Two runners carry a 35 kg spraying drone on the ground, and this is one of them. 600 are needed a year. Measure from its middle.

- Two legs meet it, 82 mm to either side. Each is joined by a clamp that grips 18 mm round over 30 mm of length, with an M3 bolt through the runner's axis, square to the leg.
- A foam sleeve 182 mm long, with a 17 mm bore, is pushed over each end and must lie wholly outside the clamps.
- A rubber plug closes each end, in a 16 mm bore.
- In a hard landing on uneven ground each end may take 172 N at its very tip.
- It may not be longer than 650 mm, as it rides in a pickup.
- It lies in wet stubble and spray, and should weigh less than 100 g.

The clamps want 18 mm outside and the plugs a 16 mm bore, so this is a tube with a 1 mm wall. Length comes from the sleeves: the clamps end 97 mm from the middle, and 586 mm leaves 14 mm between each clamp and its sleeve.

That puts the tips 211 mm beyond the legs. 172 N there gives 36 N m, and the tube's 215 mm3 turns this into 169 N/mm2. 6063-T6 yields near 215 N/mm2, which leaves little in hand. 7075-T6 yields near 500 N/mm2, so it also survives a landing on one pair of tips, at twice that stress. It weighs about 88 g.

The tube is sawn, and two 3.2 mm holes are drilled across it, 82 mm to either side of the middle. They run square to the leg and so come out near the sides, where bending stresses the tube least. Black anodising protects it from the chemicals.

The part in CadQuery (millimetres):

```python
"""Skid. Z runs along the tube from one end, so its middle lies at SKID_L / 2."""

import cadquery as cq

CLEAR = {2.5: 2.7, 3: 3.2, 4: 4.3, 6: 6.4}  # clearance holes by screw size
SKID_D = 18
SKID_WALL = 1
SKID_L = 586
LEG_Y = 82
SIDES = (1, -1)


skid = (
    cq.Workplane("XY")
    .circle(SKID_D / 2)
    .circle(SKID_D / 2 - SKID_WALL)
    .extrude(SKID_L)
)

drills = (
    cq.Workplane("YZ", origin=(0, 0, SKID_L / 2))
    .pushPoints([(0, s * LEG_Y) for s in SIDES])
    .circle(CLEAR[3] / 2)
    .extrude(SKID_D, both=True)
)

result = skid.cut(drills)
```
